- Two of these locate a stack of empty pallets at the two corners opposite the lifting forks.
- Datum: pallet centre, floor level. Pallets are 1,200 (x) by 1,100 mm (y).
- Guiding faces stand at x ±615 and y -560.
- The lowest pallet, its top at z 690, leaves sideways underneath the guide.
- A support tab, 50 mm wide and 8 mm thick, meets the guide's back at x ±565, z 850 to 858.
- If a fork snags, the stack presses on the pair with 750 N in the y direction.
- Pallets rub past at every lift. 120 guides a year.

A corner needs two faces at right angles, and cold-formed angle has them already. I take 150 x 150 x 6 mm mild steel angle, sawn to length.

The guide runs from z 720 to 1,000, so it is 280 mm long. Its lower end clears the departing pallet by 30 mm and still catches the next one, which rests between 690 and 840 mm.

A single snagged fork pushes off the stack's centre, so I let one guide take the whole 750 N. At worst it acts on the free edge of the leg, 69 mm beyond the tab: 52 Nm over a 280 mm length of 6 mm steel, or 31 MPa on average. The peak at the tab is to be tested.

The ends are plain cuts and there are no holes. The tab is welded to the outside, so nothing stands proud where pallets slide.

CAD program (CadQuery, mm):

```python
"""Corner guide, drawn from its own outer corner: the origin lies at x -621, y -566, z 720 of the brief. The guide at +x is the same piece turned end for end."""

import cadquery as cq

CORNER_GUIDE = (150, 150, 6)  # w, h, wall
CORNER_Z = (720, 1000)


def sawn(section, length):
    """A length of stock along Z. An angle's corner lies on the axis."""
    w, h, wall = section
    return (
        cq.Workplane("XY")
        .polyline([(0, 0), (w, 0), (w, wall), (wall, wall), (wall, h), (0, h)])
        .close()
        .extrude(length)
    )


result = sawn(CORNER_GUIDE, CORNER_Z[1] - CORNER_Z[0])
```
